Inside a robot's elbow joint a hollow shaft links motor, brake and reducer. It turns at up to 3,000 rpm and carries 2.9 N m at peak. Heights in mm from the reducer's rear face:

- Reducer input: 38 mm stub, up to 10, with two flats at 90°.
- Motor rotor: bore 48, from 10 to 37.
- Ball bearing 40 x 52 x 7, from 41.5.
- Brake disc, from 51.5 to 65: bore 39, 37 across two flats, free to slide.
- Encoder ring: bore 39, from 65 to 67.5.
- A 26 mm cable tube runs through the middle. A bearing 25 x 32 x 4 steadies it, flush with the shaft's end at 67.5.

The rotor, bearing, disc and ring all go on from the end away from the reducer. 100 a year.

Because everything slides on from one end, the outside steps down one way: a 51 mm collar, then 48 for the rotor, 43, 40 for the bearing and 39 for disc and encoder. Each part passes the smaller seats, and rotor and bearing stop at shoulders of their own. The steps are turned from C45 bar, which holds a bearing fit and threads well.

The collar grips the reducer's stub. Peak torque is only 2.9 N m / 0.019 m = 150 N at its surface, so two M4 set screws on the stub's flats are enough, and the joint can be undone. The collar's 6.5 mm wall gives them thread. Rotor and encoder seats are 0.06 mm under size for adhesive; the bearing's is 0.01 over.

The bore is 28 mm, which leaves 1 mm round the cable tube, and opens to a 32 mm pocket at the end. Two flats drive the brake disc. The wall behind them is thinnest at that pocket, about 2.5 mm.

The part in build123d (millimetres):

```python
"""Medium rotor shaft. z = 0 is the reducer's output face; its rear face, from which the brief counts, lies at z = 43."""

from dataclasses import dataclass
from build123d import *

@dataclass(frozen=True)
class Module:
    """One size of joint. Its z points to the cap and its x along the branch; heights of the inner parts count from the output face."""
    name: str
    barrel: float  # outside diameter
    mouth: float  # from where the axes cross to the output face
    top: float  # from there to the top of the cap
    rim: tuple  # height of the cap's slanted edge: far side, middle, branch side
    crown: float  # radius of the cap's edge
    branch: float  # outside diameter
    reach: float  # to the end of the branch
    blend: float
    band: float
    cap_circle: float
    cap_angles: tuple
    cap_screw: float
    wall: float
    neck: float  # under the seam ring
    socket: tuple  # bore, depth
    seam_screws: tuple  # thread, length, count
    gear: tuple  # reducer: frame size, flange diameter, flange thickness, body diameter, bore
    gear_seat: float
    gear_end: float
    gear_screws: tuple  # thread, length, count, circle
    output: tuple  # diameter, pilot
    output_screws: tuple  # thread, length, count, circle
    web: float  # of the output flange
    stub: tuple  # reducer's input: diameter, length
    set_screw: tuple
    collar: float  # thickness of the sleeve's flange
    sleeve: float  # its pilot in the housing
    ledge: float  # height of the ledge that carries it
    motor: tuple  # stator outside, stack, end winding, stator inside, rotor bore, slots
    bearing: tuple  # rotor's rear bearing
    tube: tuple  # cable tube: outside, inside
    tube_bearing: tuple
    brake: tuple  # diameter, height, disc
    brake_screws: tuple  # thread, length, count, circle
    post: tuple  # standoffs: thread, circle, upper length
    board: tuple  # diameter, centre hole
    sockets: tuple  # x and y of the brake's and the encoder's, which lie flat under the board and open toward -y
    lead: tuple  # motor lead: diameter, radius from the axis
    bus: float  # height of the bus loom over the board
    core: float  # diameter of each of its two power cores
    torque: tuple  # the reducer's average and peak, and the peak to which the driver holds the joint
    ratings: tuple
    grams: tuple  # reducer, stator, rotor, brake

    @property
    def rated(self):
        """What motor and reducer give at the joint without a pause."""
        return min(round(self.ratings[0] * RATIO * EFFICIENCY), self.torque[0])

    @property
    def ring_bore(self):
        """The seam ring is made 2 % under its neck, and grips it."""
        return round(0.98 * self.neck, 1)

    @property
    def ledge_z(self):
        return self.gear_seat + self.collar

    @property
    def rotor_z(self):
        return self.gear_end + self.stub[1]

    @property
    def stack_z(self):
        return self.rotor_z + MAGNET_OVERHANG

    @property
    def bearing_z(self):
        return self.stack_z + self.motor[1] + self.motor[2] + 1

    @property
    def brake_z(self):
        return self.bearing_z + self.bearing[2] + BEARING_LIP

    @property
    def hub(self):
        """The seat of the brake's disc and the encoder's ring: diameter, and width across its two flats."""
        return self.bearing[0] - 1, round(0.95 * (self.bearing[0] - 1), 1)

    @property
    def shaft_end(self):
        return self.brake_z + self.brake[1] + ENCODER_T

    @property
    def reader_z(self):
        return self.shaft_end + ENCODER_T + 2

    @property
    def board_z(self):
        return self.reader_z + BOARD_T + self.post[2]


MEDIUM = Module("Medium", barrel=117, mouth=75, top=77, rim=(0, 29, 60), crown=7, branch=114, reach=89, blend=10, band=11,
                cap_circle=104, cap_angles=(45, 135, 225, 315), cap_screw=3, wall=4.5, neck=110, socket=(100, 12), seam_screws=(4, 12, 8),
                gear=(25, 110, 9, 90, 29), gear_seat=21, gear_end=43, gear_screws=(4, 20, 12, 102), output=(76, 44), output_screws=(5, 16, 12, 60),
                web=8, stub=(38, 10), set_screw=(4, 6), collar=4, sleeve=95, ledge=14, motor=(85, 23, 5.5, 63, 48, 18), bearing=(40, 52, 7),
                tube=(26, 22), tube_bearing=(25, 32, 4), brake=(68, 14, 53), brake_screws=(3, 20, 3, 61), post=(3, 80, 8), board=(88, 24),
                sockets=((-16.5, -28.5), (24, -14.5)), lead=(4.5, 38), bus=5, core=2.8, torque=(140, 204, 200), ratings=(2.0, 500, 2.0, 0.17), grams=(1600, 470, 220, 240))
RATIO = 100
EFFICIENCY = 0.7
MAGNET_OVERHANG = 2
BEARING_LIP = 2
ENCODER_T = 3
BOARD_T = 1.6
SLIP = 0.04
BOND = 0.06
PRESS = 0.01
UP = (Align.CENTER, Align.CENTER, Align.MIN)
DOWN = (Align.CENTER, Align.CENTER, Align.MAX)
SIDES = (-1, 1)


def chamfered(rows):
    """Corners (radius, z) of an outline of rows (diameter, z) or (diameter, z, chamfer)."""
    points, out = [Vector(row[0] / 2, row[1]) for row in rows], []
    for k, (row, point) in enumerate(zip(rows, points)):
        beside = (points[k - 1], points[(k + 1) % len(points)])
        out += [point + (other - point).normalized() * row[2] for other in beside] if len(row) > 2 else [point]
    return [(p.X, p.Y) for p in out]


def half_section(*rows):
    """The half section of a round piece about z."""
    with BuildSketch(Plane.XZ) as sketch:
        with BuildLine():
            Polyline(*chamfered(rows), close=True)
        make_face()
    return sketch.sketch


def drilled(diameter, depth):
    Cylinder(diameter / 2, depth, align=DOWN, mode=Mode.SUBTRACT)


def rotor_shaft_section(m):
    low, rotor, seat, bore = m.gear_end + 1, m.motor[4], m.bearing[0], m.gear[4] - 1
    rotor_top, pocket = m.stack_z + m.motor[1] + MAGNET_OVERHANG, m.shaft_end - m.tube_bearing[2]
    return half_section((m.stub[0] + SLIP, low, 0.5), (rotor + 3, low, 0.3), (rotor + 3, m.rotor_z), (rotor - BOND, m.rotor_z), (rotor - BOND, rotor_top, 0.5),
                        (seat + 3, rotor_top), (seat + 3, m.bearing_z), (seat + PRESS, m.bearing_z), (seat + PRESS, m.brake_z),
                        (m.hub[0] - BOND, m.brake_z + 1), (m.hub[0] - BOND, m.shaft_end, 0.3), (m.tube_bearing[1], m.shaft_end, 0.3), (m.tube_bearing[1], pocket),
                        (bore, pocket), (bore, m.rotor_z), (m.stub[0] + SLIP, m.rotor_z))


def set_screw_holes(m):
    z = (m.gear_end + 1 + m.rotor_z) / 2
    return [Rot(0, 0, angle) * Pos(m.motor[4] / 2 + 1.5, 0, z) * Rot(0, 90, 0) for angle in (0, 90)]


m = MEDIUM

with BuildPart() as part:
    revolve(rotor_shaft_section(m), axis=Axis.Z)
    with Locations(*[(0, side * ((m.hub[1] - BOND) / 2 + 2), m.brake_z + 1) for side in SIDES]):
        Box(m.hub[0], 4, m.shaft_end - m.brake_z, align=UP, mode=Mode.SUBTRACT)
    with Locations(*set_screw_holes(m)):
        drilled(m.set_screw[0], (m.motor[4] + 3 - m.stub[0]) / 2 + 1)

result = part.part
```
